This body, 500 a year, joins a rotary gas valve in a 300 °C oven to the cool motor below and houses the drive. Heights are from the top of the 10 mm oven plate, which has a 20.2 mm hole and three M3 screws from below at 15.5 mm radius, one of them on the left; the stator sits at +8 on a 16 mm spigot with three more such screws midway between, over a 15.7 mm rotor, and a 14 mm spring presses 110 N down on a 16 mm thrust bearing whose base is at −51.5, round an 8 mm shaft. A 3 mm cross pin at −67 must stop after 60°, centred fore and aft, against 700 N mm; a 15 mm coupling, slotted over the pin, turns from −86 up to −63.5, and the motor's bracket grips the body from −81.5 to −92 in a 20.1 mm socket, with an M4 screw from the left at −86.5.

The body has to hold valve and motor in line yet pass little heat between them. I turn it from 316 stainless, a poor conductor, with a neck 20 mm outside and 16 mm inside. Over the 71.5 mm between plate and bracket it passes 16 × 0.000113 × 260 / 0.0715 = 6.6 W. A solid neck would pass almost three times as much.

Bores from both ends leave a shelf at −51.5 for the bearing, so bearing and spring lie below the oven. The upper bore is 16.05 mm and centres the stator's spigot. 

Two opposite windows, 12.5 mm wide, let the cross pin swing 60° and stop it at their ends. The pin meets both at about 9.9 mm radius, so each end takes 700 / (2 × 9.9) = 35 N.

The flange is 38 mm across, which leaves 2 mm of metal outside the six M3 threads. A flat 0.5 mm deep gives the M4 screw a square seat.

The model, in FreeCAD:

```python
"""Valve body."""

from math import asin, cos, radians, sin

import FreeCAD as App
import Part
from FreeCAD import Vector

BODY_D, BODY_H, BODY_NECK, BODY_BORE, BODY_END, SHELF = 38, 8, 20, 16, -92, (-59.5, -51.5)
BOLT_R = 15.5
STATOR_BOLTS, BODY_BOLTS = (
    [Vector(BOLT_R * cos(radians(a)), BOLT_R * sin(radians(a)), 0) for a in (start, start + 120, start + 240)]
    for start in (30, 90)
)
SLIDE = 0.05
ROTOR_BORE = BODY_BORE + SLIDE
TURN = 60
PIN_D = 3
PIN_Z = -67
WINDOW_H = 7
WINDOW_W = BODY_NECK * sin(radians(TURN / 2) + asin(PIN_D / BODY_NECK))
NECK_FLAT = 9.5
NECK_SCREW_Z = -86.5
SHELF_BORE = 8.5


def block(xs, ys, zs):
    size = [abs(b - a) for a, b in (xs, ys, zs)]
    return Part.makeBox(*size, Vector(min(xs), min(ys), min(zs)))


def about(middle, width):
    return middle - width / 2, middle + width / 2


def rod(d, low, high):
    return Part.makeCylinder(d / 2, high - low, Vector(0, 0, low))


body = rod(BODY_D, 0, BODY_H).fuse(rod(BODY_NECK, BODY_END, 0)).removeSplitter()
end_edge = min(body.Edges, key=lambda e: e.CenterOfMass.z)
body = body.makeChamfer(0.5, [end_edge])

body = body.cut(rod(ROTOR_BORE, SHELF[1], BODY_H))
body = body.cut(rod(BODY_BORE, BODY_END, SHELF[0]))
body = body.cut(rod(SHELF_BORE, *SHELF))

window = block(about(0, BODY_D), about(0, WINDOW_W), about(PIN_Z, WINDOW_H))
window = window.makeFillet(2.5, [e for e in window.Edges if abs(e.Length - BODY_D) < 1e-6])
body = body.cut(window)

body = body.cut(block(about(0, BODY_NECK), (NECK_FLAT, BODY_D), about(NECK_SCREW_Z, 6)))

for p in STATOR_BOLTS + BODY_BOLTS:
    body = body.cut(Part.makeCylinder(3 / 2, BODY_H, p))

result = body.removeSplitter()
Part.show(result)
```
